Each front rotor of a toy flying car needs a carrier that holds its motor, guards its blade tips and joins it to the body; 400,000 are needed a year, and one design must serve left and right. From the rotor axis, at the guard's mid-height, the 45 mm propeller turns about 3 mm above, and the motor, 7 mm across and 20 mm long with two 0.65 mm leads at its tail, hangs below with its front face 0.3 mm down. The body offers two bosses 33.5 mm inboard, 4.4 mm either side and 3.9 mm down, one with a 1.8 mm peg and one for a 1.4 mm screw, behind a notch 4.5 mm wide; its side is hollowed to a radius of 27 mm. Thrust is 0.3 N, and in a half-metre fall stopped in 10 mm the 3.3 g motor pulls with 1.6 N.

Blade guards get hit, so I choose polypropylene, injection moulded in one piece. The ring has a 48 mm bore, 1.5 mm larger in radius than the propeller, and flares to 53 mm on the intake side, where the blade tips have about 2 mm of air. It is 7.8 mm high, with a 0.75 mm wall below the flare.

The motor goes into a 9.2 mm pod from behind. A 6.92 mm bore grips it at the top and three crush ribs hold it below, and thrust presses it against a lip. Windows in the pod cool it.

Two spokes are 1.3 mm wide, to leave the air free. The third is 3.4 mm wide, with a channel underneath in which ribs pinch the leads.

The channel runs on through the 4.2 mm wide arm. In the fall the carrier itself, the propeller and the cover on the motor's tail, about 2 g together, add 1 N to the motor's 1.6 N. Where the arm meets its two ears this gives 2.6 x 31.4 = 82 N mm, about 9 MPa, which is under a third of the 30 MPa or so at which polypropylene yields. One ear fits the peg and the other takes the screw. Turned half round, the same piece fits the other side.

The model, in CadQuery:

```python
"""Front ring."""

import math
import cadquery as cq

FRONT_Y = 40
WALL = 0.75
CLEAR = 1.6
PEG_HOLE = 2
RING_R, RING_BORE_R, RING_H = 26.5, 24, 7.8
LIP = RING_H / 2
POD_D, POD_TOP, POD_END = 9.2, 0.5, -13  # to take a motor of 20
SPOKE_IN, SPOKE_OUT = (4.2, -8.6), (24.4, -3)  # (r, z) of a spoke's centre line
SPOKE_W, SPOKE_ROOT, SPOKE_H = 1.3, 3.2, 1.8  # thin spokes, deeper at the pod
DUCT_W, LEAD_WAY, PINCH_RS = 3.4, 1.6, (9, 18)  # the thick spoke, its channel, and where ribs under a window pinch the leads in it
PINCH_GAP = 1.25  # between two ribs at the channel's mouth; it narrows inward and squeezes the pair of leads
CHANNEL_Z = -1.45
MOTOR_D = 7
MOTOR_TOP = -0.3
MOTOR_SEAT = MOTOR_D - 0.08
ARM_D = 5.4
ARM_W = 4.2
ARM_TOP = 0.5
EAR_X, EAR_Y, EAR_T = 4.4, 6.5, 1.7  # ears of a front arm


def tan(degrees):
    return math.tan(math.radians(degrees))


def block(x0, x1, y0, y1, z0, z1, draft):
    """The plan outline holds at z1, and spreads by the draft toward z0, which may lie above or below."""
    spread = 2 * abs(z1 - z0) * tan(draft)
    return (
        cq.Workplane("XY", origin=((x0 + x1) / 2, (y0 + y1) / 2, z0))
        .rect(x1 - x0 + spread, y1 - y0 + spread)
        .workplane(offset=z1 - z0)
        .rect(x1 - x0, y1 - y0)
        .loft(ruled=True)
    )


def across(points, width):
    """An outline in (x, z), as wide as given and centred on y = 0."""
    return cq.Workplane("XZ").polyline(points).close().extrude(width / 2, both=True)


def turned(points):
    """An outline in (r, z), turned about z."""
    return cq.Workplane("XZ").polyline(points).close().revolve(360, (0, 0, 0), (0, 1, 0))


def around(shape, angles):
    """Copies of the shape, turned about z."""
    return [shape.rotate((0, 0, 0), (0, 0, 1), a) for a in angles]


def spoke_z(r):
    (r0, z0), (r1, z1) = SPOKE_IN, SPOKE_OUT
    return z0 + (z1 - z0) * (r - r0) / (r1 - r0)


def duct(width, sink=0.0, drop=0.0):
    """The thick spoke along +x; narrower and sunk, the channel under it."""
    start, end = POD_D / 2 - (0 if sink else 0.6), RING_BORE_R + 0.5
    side = across(
        [
            (start, -6.4 - sink),
            (20, -1 - sink),
            (22, 1.2 - sink),
            (end, 1.2 - sink),
            (end, -LIP - drop),
            (start, spoke_z(start) - SPOKE_H / 2 - drop),
        ],
        2 * width,
    )
    return side.intersect(block(0, 30, -width / 2, width / 2, -14, 2, draft=0.7))


def lead_channel(to):
    """The way of a motor's leads, under the thick spoke and out along the arm."""
    channel = duct(LEAD_WAY, 0.95, 2)
    for r in PINCH_RS:
        rib = block(r - 0.4, r + 0.4, PINCH_GAP / 2, 2, 2, spoke_z(r) - 1.5, draft=0.6)
        channel = channel.cut(rib).cut(rib.mirror("XZ"))
    half = LEAD_WAY / 2 + 0.05
    return channel.union(block(RING_BORE_R - 1, to, -half, half, -6, CHANNEL_Z, draft=0.7))


def motor_windows():
    """Three windows that cool the motor."""
    window = cq.Workplane("XY", origin=(4.2, 0, POD_TOP - 2.7)).box(2.2, 2, 3.7, centered=(True, True, False))
    return around(window, (0, 120, 240))


def guard():
    """Ring, three spokes and motor pod; the thick spoke points to +x."""
    ring = (
        cq.Workplane("XZ")
        .moveTo(RING_BORE_R + 0.12, 0.4)
        .lineTo(RING_BORE_R, -LIP)
        .lineTo(RING_BORE_R + WALL, -LIP)
        .lineTo(RING_BORE_R + WALL + 0.12, 0.3)
        .radiusArc((RING_R, LIP - 0.5), 4.2)
        .lineTo(RING_R, LIP)
        .lineTo(RING_R - 0.75, LIP)
        .radiusArc((RING_BORE_R + 0.12, 0.4), -5)
        .close()
        .revolve(360, (0, 0, 0), (0, 1, 0))
    )
    pod = turned(
        [
            (0, POD_END),
            (POD_D / 2 - 0.08, POD_END),
            (POD_D / 2, spoke_z(POD_D / 2)),
            (POD_D / 2 - 0.12, POD_TOP - 0.5),
            (POD_D / 2 - 0.6, POD_TOP),
            (0, POD_TOP),
        ]
    )
    thin = across(
        [
            (SPOKE_IN[0], SPOKE_IN[1] - SPOKE_ROOT / 2),
            (SPOKE_OUT[0], SPOKE_OUT[1] - SPOKE_H / 2),
            (SPOKE_OUT[0], SPOKE_OUT[1] + SPOKE_H / 2),
            (SPOKE_IN[0], SPOKE_IN[1] + SPOKE_ROOT / 2),
        ],
        SPOKE_W,
    )
    ear = across(
        [(4, -10.4), (5.6, -10), (6.3, -9), (6.3, -7.6), (6.2, -5.6), (5.6, -4.6), (4, -4.6)], 3
    ).intersect(block(3, 7, -1, 1, -11, -4, draft=0.7))
    body = ring.union(pod)
    for piece in around(thin, (120, 240)) + [duct(DUCT_W)] + around(ear, (60, 180, 300)):
        body = body.union(piece)

    seat = MOTOR_SEAT / 2  # grips all round at the top, and by three crush ribs below; thrust presses the motor onto the lip
    pocket = turned(
        [
            (0, POD_END),
            (seat + 0.35, POD_END),
            (seat + 0.17, POD_END + 0.4),
            (seat + 0.07, MOTOR_TOP - 3.2),
            (seat, MOTOR_TOP - 2.9),
            (seat, MOTOR_TOP),
            (2.5, MOTOR_TOP),
            (2.5, POD_TOP),
            (0, POD_TOP),
        ]
    )
    rib = across(
        [
            (seat + 0.005, MOTOR_TOP - 2.9),
            (seat + 0.005, POD_END + 1.6),
            (seat + 0.3, POD_END + 0.6),
            (seat + 0.3, MOTOR_TOP - 2.9),
        ],
        0.6,
    )
    for crush_rib in around(rib, (60, 180, 300)):
        pocket = pocket.cut(crush_rib)
    body = body.cut(pocket)
    for window in motor_windows():
        body = body.cut(window)
    for r in PINCH_RS:
        body = body.cut(block(r - 1.6, r + 1.6, -0.55, 0.55, 2, spoke_z(r), draft=0.6))

    half = ARM_D / 2 + 0.1
    root = block(RING_BORE_R + 0.4, RING_R + 0.05, -half, half, -LIP, LIP - 0.3, draft=-0.7)
    root = root.cut(turned([(0, 0.3), (RING_BORE_R + 0.5, 0.3), (RING_R - 0.6, LIP), (0, LIP)]))
    return body.union(root)


end, ears = FRONT_Y - 3.5, FRONT_Y - EAR_Y
arm = block(RING_R - 0.5, end, -ARM_W / 2, ARM_W / 2, -LIP, ARM_TOP, draft=0.7)
arm_ears = (
    cq.Workplane("XY", origin=(ears, 0, -LIP))
    .slot2D(2 * EAR_X + 4.2, 4.2, 90)
    .moveTo(0, EAR_X)
    .circle(CLEAR / 2)
    .moveTo(0, -EAR_X)
    .circle(PEG_HOLE / 2)
    .extrude(EAR_T)
)

result = guard().union(arm).union(arm_ears).cut(lead_channel(end + 1))
```
